- Covers the outlet of a fan inside a switch cabinet, so that nobody working there can touch the impeller.
- Datum: rear face of the fan's flange, 283 mm square, z rearward.
- It rests on four pads 4 mm high with M4 threads, on 140 x 266 mm. Two further bosses stand 3.3 mm high beneath it.
- The duct's outlet is 265 mm across. The impeller's nearest point is at z -38, that of the turning rotor at z -29.
- ISO 13857: slots up to 8 mm wide need 20 mm of distance.
- 450 m³/h must pass with little loss, and a finger's push must not bend it.
- Room: a 292 mm square opening, up to z 13.5.
- 20,000 a year.

Open area and stiffness compete in a slotted sheet. Aluminium 5052, 2 mm thick, helps: steel of the same mass would be 0.7 mm thick and about an eighth as stiff. It is blanked, drawn, restruck and pierced.

The middle is drawn up into a 7.5 mm crown, which stiffens it. A rim 3.7 mm deep stiffens the edge and stops 0.3 mm short of the flange, so no finger enters there.

Eight rings of slots, 8 mm wide, lie at a pitch of 10.5 mm. The webs of 2.5 mm are wider than the sheet is thick, as piercing needs, and 16 spokes of 4 mm tie them together. The rotor is 33 mm away and the impeller 42 mm, against the 20 mm required.

The slots open about 29,800 mm², and 0.125 m³/s passes them at 4.2 m/s. The middle stays closed, right behind the motor.

The model, in FreeCAD:

```python
"""Guard. Here z = 0 is the underside of its flat sheet, on the pads, 4 mm behind the flange's rear face."""

import math
import FreeCAD as App
import Part
from FreeCAD import Vector

DEPTH = 157
M4_CLEAR = 4.5
GRIP_PROUD = 1.5
NECK_BACK = 34
FUNNEL_H = 28
FAN_FRONT = NECK_BACK + FUNNEL_H
FAN_DEPTH = 80
PAD_H = 4
GUARD_GRID = (140, 266)
GUARD, GUARD_T, GUARD_CORNER, GUARD_BEND, GUARD_RIM = 283, 2, 10, 2, 3.7
GUARD_Y = FAN_FRONT + FAN_DEPTH + PAD_H
CROWN_R, CROWN_TOP_R, CROWN = 135, 42, DEPTH - GRIP_PROUD - GUARD_Y - GUARD_T
SLOT_RINGS, SLOT_R, SLOT_PITCH, SLOT_W, SPOKES, SPOKE_W = 8, 52, 10.5, 8, 16, 4


def guard_form(grow, depth):
    """The inside of the crowned pan, grown by a thickness, down to a depth."""
    side = GUARD - 2 * GUARD_T + 2 * grow
    form = Part.makeBox(side, side, depth + grow, Vector(-side / 2, -side / 2, -depth))
    corners = [e for e in form.Edges if abs(e.CenterOfMass.z - (grow - depth) / 2) < 0.01]
    form = form.makeFillet(GUARD_CORNER - GUARD_T + grow, corners)
    top = [e for e in form.Edges if e.CenterOfMass.z > grow - 0.01]
    form = form.makeFillet(GUARD_BEND + grow, top)
    crown = Part.makeCone(CROWN_R, CROWN_TOP_R, CROWN, Vector(0, 0, grow))
    return form.fuse(crown).removeSplitter()


def turned(x, y, angle):
    """The point (x, y) turned about the guard's axis, below the guard."""
    return App.Rotation(Vector(0, 0, 1), angle).multVec(Vector(x, y, -2 * CROWN))


def guard_slots():
    slots = []
    for ring in range(SLOT_RINGS):
        r = SLOT_R + ring * SLOT_PITCH
        end = (SLOT_W + SPOKE_W) / 2 / math.radians(r)
        inner, outer = r - SLOT_W / 2, r + SLOT_W / 2
        for spoke in range(SPOKES):
            a = spoke * 360 / SPOKES + end
            b = (spoke + 1) * 360 / SPOKES - end
            a_in, a_out = turned(inner, 0, a), turned(outer, 0, a)
            b_in, b_out = turned(inner, 0, b), turned(outer, 0, b)
            wire = Part.Wire([
                Part.Arc(a_out, turned(outer, 0, (a + b) / 2), b_out).toShape(),
                Part.Arc(b_out, turned(r, SLOT_W / 2, b), b_in).toShape(),
                Part.Arc(b_in, turned(inner, 0, (a + b) / 2), a_in).toShape(),
                Part.Arc(a_in, turned(r, -SLOT_W / 2, a), a_out).toShape(),
            ])
            slots.append(Part.Face(wire).extrude(Vector(0, 0, 4 * CROWN)))
    return slots


guard = guard_form(GUARD_T, GUARD_RIM).cut(guard_form(0, GUARD_RIM))
holes = [
    Part.makeCylinder(M4_CLEAR / 2, CROWN, Vector(x, y, -CROWN / 2))
    for x in (-GUARD_GRID[0] / 2, GUARD_GRID[0] / 2)
    for y in (-GUARD_GRID[1] / 2, GUARD_GRID[1] / 2)
]
guard = guard.cut(Part.makeCompound(guard_slots() + holes))

result = guard
Part.show(result)
```
